A servo motor stands upright through a 240 mm well in a carriage deck and needs a hood against chips and coolant. From its axis, the motor is 130 square and rises 178 above the deck with its socket; its 14 mm cable bends over and drops into the well 102 behind the axis. M5 threads in the deck lie 164 toward the carriage's middle, at 118 and 8 behind the axis and 102 in front. The hood may reach 178 toward the middle and 152 the other way. There are two motors on each carriage, so 80 hoods a year, and each must lift off for work on the motor.

The cable, not the motor, decides where the hood sits. It drops 102 mm behind the axis, so the box is centred 8 behind it, and its 286 width leaves about 40 between the cable and the rear wall. The other way it is 300 long. Both dimensions cover the 240 well with a margin all round.

It is 220 high, which leaves 40 mm inside above the socket.

All three threads lie on one side, so only that wall has a foot, 26 deep, with three 5.5 holes. The opposite side has just 152 to spare and ends in a plain edge at 150.

Two-millimetre mild steel is enough for a cover that carries nothing, since the top and four walls stiffen each other. It is laser-cut, folded, welded and powder-coated. Folding alone wouldn't keep coolant out: it leaves a 0.5 mm slit down each upright corner, with a hole 4 mm wide at its top and another at its foot. All four corners are therefore welded shut over their full height, ahead of the coating. A bare lower edge would let coolant creep in along the deck, so the hood is fitted on a bead of silicone sealant under the foot and the lower edge. The bead is cut through when the hood comes off for work on the motor, and laid afresh when it goes back.

CAD program (FreeCAD, mm):

```python
"""Drive box."""

import FreeCAD as App
import Part
from FreeCAD import Vector

BEND_R = 3
CLEARANCE = {3: 3.4, 4: 4.5, 5: 5.5, 6: 6.6, 8: 9, 10: 11, 12: 13.5, 16: 17.5, 20: 22}


class BOX:
    w = 286
    length = 300
    h = 220
    t = 2
    foot = 26
    screws = (-110, 0, 110)


YZ = App.Placement(Vector(), App.Rotation(Vector(1, 1, 1), 120))
XZ = App.Placement(Vector(), App.Rotation(Vector(1, 0, 0), 90))


def rod(d, z0, z1, x=0, y=0):
    return Part.makeCylinder(d / 2, z1 - z0, Vector(x, y, z0))


def block(x0, x1, y0, y1, z0, z1):
    return Part.makeBox(x1 - x0, y1 - y0, z1 - z0, Vector(x0, y0, z0))


def bent(path, t, z0, z1, at):
    """A bent strip: path is its outside, the metal lies to the left of it.

    All bends turn to the left."""
    points = [Vector(x, y, z0) for x, y in path]
    ways = [(b - a).normalize() for a, b in zip(points, points[1:])]
    left = [Vector(-w.y, w.x, 0) for w in ways]
    inner = [p + (a + b) * (t / (1 + a.dot(b))) for p, a, b in zip(points, [left[0], *left], [*left, left[-1]])]
    strip = Part.Face(Part.makePolygon(points + inner[::-1] + points[:1])).extrude(Vector(0, 0, z1 - z0))
    middle = Vector(0, 0, (z1 - z0) / 2)
    for corners, r in ((inner[1:-1], BEND_R), (points[1:-1], BEND_R + t)):
        edges = [e for e in strip.Edges if any((e.CenterOfMass - p - middle).Length < 0.001 for p in corners)]
        strip = strip.makeFillet(r, edges)
    return strip.transformed(at.toMatrix())


BOX_SCREWS = [(x, BOX.length / 2 + BOX.foot / 2 + 1) for x in BOX.screws]


def make_drive_box():
    """A hood over a track motor, open below, with a foot on its inner side.

    The origin lies on the deck, 8 behind the motor's axis; y points to the carriage's middle."""
    # The slits and holes that the folds leave at the upright corners are welded shut; the welds aren't drawn
    w, h, t, edge = BOX.w / 2, BOX.length / 2, BOX.t, BEND_R + BOX.t
    hood = bent([(h, 0), (h, BOX.h), (-h, BOX.h), (-h, 0)], t, edge - w + 1, w - edge - 1, YZ)
    hood = hood.common(block(-w, w, -h - 1, h + 1, edge + 1, BOX.h + 1))
    parts = [
        bent([(h - t, 20), (h - t, 0), (h + BOX.foot, 0)], t, edge - w + 1, w - edge - 1, YZ),
        block(edge - w + 1, w - edge - 1, -h, t - h, 0, 20),
        bent([(w, 0), (w, BOX.h), (-w, BOX.h), (-w, 0)], t, edge - h + 1, h - edge - 1, XZ),
    ]
    parts += [block(x, x + t, -h, h, 0, BOX.h - edge - 1) for x in (-w, w - t)]
    parts += [block(t + 0.5 - w, w - t - 0.5, y, y + t, edge + 1, BOX.h - edge - 1) for y in (-h, h - t)]
    box = hood.multiFuse(parts).removeSplitter()
    return box.cut([rod(CLEARANCE[5], -1, t + 1, x, y) for x, y in BOX_SCREWS]).removeSplitter()


result = make_drive_box()
Part.show(result)
```
